This piece joins a quadcopter's folding arm to its hinge. Take the pivot's axis as datum, an 8 mm ground screw, with distances along the open arm.

The frame's fork leaves a gap of 44.3 mm, and its plates reach 30 mm above and below the middle. Their edges, 30 mm out, stop the open arm. The arm is a 40 mm carbon tube, its axis 5 mm toward the latch's side; it may start anywhere beyond the stop. A latch link with a 6 mm stud pushes toward the pivot with 1.9 kN, at a point 50 mm out and 43.5 mm toward the latch's side. It has to swivel there as the arm folds by 128.5°, away from the latch. The latch's lever shuts over that point, with 21 mm between its cheeks. A plastic catch for the shut link has a saddle for a 48 mm round; its M4 screw, 69 mm out on the latch's side, also pins the tube.

Motor leads with plugs of 21 x 10 mm pass from the tube to the latch's side. The rotor lifts 260 N at 524 mm. Expect mist and dust, and 12,000 pieces a year.

The root turns a round tube into a flat hinge, lets a plug through and takes a push from the side. That shape suits a die casting in A380, with its bores machined.

Two cheeks, 42 mm over their outsides, carry flanged bushes in 10 mm bores. The 1 mm flanges bring it to 44 mm in the fork's 44.3 mm. Between the cheeks it is hollow toward the latch's side, and a 28 mm hole leads on into the tube, so the plug's 23.3 mm diagonal passes.

A 6 mm flange rises to the full height of the fork's plates and is the stop. The tube is bonded 49 mm deep in a socket of 48 mm outside and 40.3 mm bore. The rotor's 127 N m at the socket's start gives 23 MPa there. The socket's wall is tapped M4 for the catch's screw.

A slotted ear takes a 10 mm cross pin for the link. Shallow pockets thin the solid back wall.

The model, in build123d:

```python
"""Arm root."""

import functools
import math
from build123d import *

DRAFT, CAST_DRAFT = 0.7, 1.5  # degrees: most faces; the ear's outside and the leads' hole
ARM_V = -5
FORK_TOP = 30
BUSH_OD = 10
CHEEK = [(-12, -6), (14, -27), (33, -27), (33, 20), (0, 20), (-12, 8)]
CHEEK_Z, ROOT_WALL_V = (14.5, 21), 13
STOP_U, FLANGE_T, FLANGE_V, FLANGE_STEP = 30, 6, (-31, 21), 11
WAFFLE, WAFFLE_PITCH, WAFFLE_DEPTH, WAFFLE_CELLS = 6.5, 9.5, 3.5, (3, 4)
SOCKET_D, SOCKET_END, SOCKET_FLOOR, ROOT_WAY = 48, 83, 34, 28
BOND = 0.3  # on the diameter, for epoxy on a primed bore
EAR_R, EAR_Z, EAR_SLOT_V = 8, (3.2, 10), -30
ARM_D = 40
ARM_PIN_U = 69
LEVER_AT = (29, -42)
LEVER_L = 74
LINK_L, PAST_CENTRE = 53, 1.5  # pin to pin; the ear's pin lies so far outside the line of the lever
LONG_PIN = (10, 18)
BASE = (Align.CENTER, Align.CENTER, Align.MIN)
FLIP = Rot(180, 0, 0)
LINK_PIN = (LEVER_AT[0] + LEVER_L, LEVER_AT[1])
EAR_PIN = (LINK_PIN[0] - math.sqrt(LINK_L**2 - PAST_CENTRE**2), LEVER_AT[1] - PAST_CENTRE)


def outline(points, radius=0):
    with BuildSketch() as sketch:
        Polygon(*points, align=None)
        if radius:
            fillet(sketch.vertices(), radius)
    return sketch.sketch


def oblong(length, width, radius=0, at=(0, 0)):
    x, y = at
    return outline([(x + i * length / 2, y + j * width / 2) for i, j in ((-1, -1), (1, -1), (1, 1), (-1, 1))], radius)


def disc(diameter, at=(0, 0)):
    with BuildSketch() as sketch:
        with Locations(at):
            Circle(diameter / 2)
    return sketch.sketch


def mirrored(half):
    """A whole outline from its half above the first axis."""
    return [*half, *((a, -b) for a, b in reversed(half))]


def drafted(sketch, plane, depth, draft=DRAFT):
    """A sketch on a plane, drawn out by depth to either side of it, and narrowing by the draft."""
    solid = Solid.extrude_taper(sketch.face(), (0, 0, abs(depth)), draft) if draft else Solid.extrude(sketch.face(), (0, 0, abs(depth)))
    return plane.location * (solid if depth > 0 else solid.mirror(Plane.XY))


def both_ways(sketch, plane, depth, draft=DRAFT):
    """The same, to both sides of a parting plane."""
    return drafted(sketch, plane, depth, draft).fuse(drafted(sketch, plane, -depth, draft))


def through(place, diameter, length):
    """Cuts a hole along the z axis of a place, half its length to each side."""
    add(place * Solid.make_cylinder(diameter / 2, length, Plane((0, 0, -length / 2))), mode=Mode.SUBTRACT)


ALONG_X = Rot(0, 90, 0)


def flange_plan(room=0):
    """The arm root's flange, seen along the pivot; its back is the stop of the open arm."""
    (low, high), front = FLANGE_V, STOP_U + FLANGE_T
    return both_ways(outline([(STOP_U, low - 4.4 * room), (front, low - 4.4 * room), (front, high), (STOP_U, high)]), Plane.XY, FORK_TOP + room)


ARM_AXIS = Pos(0, ARM_V, 0) * ALONG_X
ARM_PIN = Pos(ARM_PIN_U, ARM_V - SOCKET_D / 2, 0) * Rot(90, 0, 0)


def root_hollow():
    """The way for the motor leads, open to the lever's side."""
    return drafted(oblong(STOP_U + 20, 2 * CHEEK_Z[0] + 1, 2, (STOP_U / 2 - 10, 0)), Plane.XZ.offset(-FLANGE_V[0] + 1), FLANGE_V[0] - 1 - ROOT_WALL_V)


def ear_slot():
    return drafted(oblong(50, 2 * EAR_Z[0] + 0.6, 0, (EAR_PIN[0], 0)), Plane.XZ.offset(54), -54 - EAR_SLOT_V - 1.5)


@functools.cache
def root_casting():
    """The arm's end of the hinge, with its bore as cored."""
    low, high = FLANGE_V
    with BuildPart() as root:
        add(both_ways(outline(CHEEK, 3), Plane.XY, CHEEK_Z[1]))
        add(root_hollow(), mode=Mode.SUBTRACT)
        for cell in GridLocations(WAFFLE_PITCH, WAFFLE_PITCH, *WAFFLE_CELLS).local_locations:
            add(drafted(oblong(WAFFLE, WAFFLE, 1, (cell.position.X + STOP_U / 2, cell.position.Y)), Plane.XZ.offset(-CHEEK[4][1]), WAFFLE_DEPTH, 5), mode=Mode.SUBTRACT)
        # the flange rises as high as the fork's plates, whose edges stop it
        face = mirrored([(low - 1, FORK_TOP - 3), (low + 3, FORK_TOP), (FLANGE_STEP - 5, FORK_TOP), (FLANGE_STEP + 3, CHEEK_Z[1]), (high + 1, CHEEK_Z[1])])
        add(flange_plan() & both_ways(outline(face), Plane.YZ, 50, 0))
        with Locations(ARM_AXIS * Pos(0, 0, SOCKET_FLOOR)):
            Cylinder(SOCKET_D / 2, SOCKET_END - SOCKET_FLOOR, align=BASE)
        chamfer(root.faces().sort_by(Axis.X)[-1].edges(), 1)
        # ear for the link's pin
        u, v = EAR_PIN
        ear = [(STOP_U + 2, ARM_V - 10), (STOP_U + 2, low + 1), (u - EAR_R, low - 3), (u - EAR_R, v - EAR_R), (u + EAR_R, v - EAR_R), (u + EAR_R + 6, ARM_V - 18), (u + EAR_R + 6, ARM_V - 10)]
        with BuildSketch() as plan:
            Polygon(*ear, align=None)
            fillet(plan.vertices().group_by(Axis.Y)[0], EAR_R - 0.5)
        add(both_ways(plan.sketch, Plane.XY, EAR_Z[1], CAST_DRAFT).cut(ear_slot()))
        for core in root_cores():
            add(core, mode=Mode.SUBTRACT)
    return root.part


def root_cores():
    mouth = Plane(ARM_AXIS * Pos(0, 0, SOCKET_END))
    return [drafted(disc(ARM_D + BOND - 0.6), mouth, SOCKET_FLOOR + 0.5 - SOCKET_END), drafted(disc(ROOT_WAY), mouth.offset(SOCKET_FLOOR + 1 - SOCKET_END), STOP_U - SOCKET_FLOOR - 2, CAST_DRAFT)]


with BuildPart() as root:
    add(root_casting())
    with Locations(ARM_AXIS * Pos(0, 0, SOCKET_FLOOR)):
        Cylinder((ARM_D + BOND) / 2, SOCKET_END, align=BASE, mode=Mode.SUBTRACT)
    with Locations(ARM_AXIS * Pos(0, 0, SOCKET_END - 0.5)):
        Cone((ARM_D + BOND) / 2, (ARM_D + BOND) / 2 + 1, 1, align=BASE, mode=Mode.SUBTRACT)
    through(Pos(), BUSH_OD, 50)
    for turn in (Pos(), FLIP):
        with Locations(turn * Pos(0, 0, CHEEK_Z[1] - 0.5)):
            Cone(BUSH_OD / 2, BUSH_OD / 2 + 1, 1, align=BASE, mode=Mode.SUBTRACT)
    through(Pos(*EAR_PIN), LONG_PIN[0], 30)
    through(ARM_PIN, 4, 12)

result = root.part
```
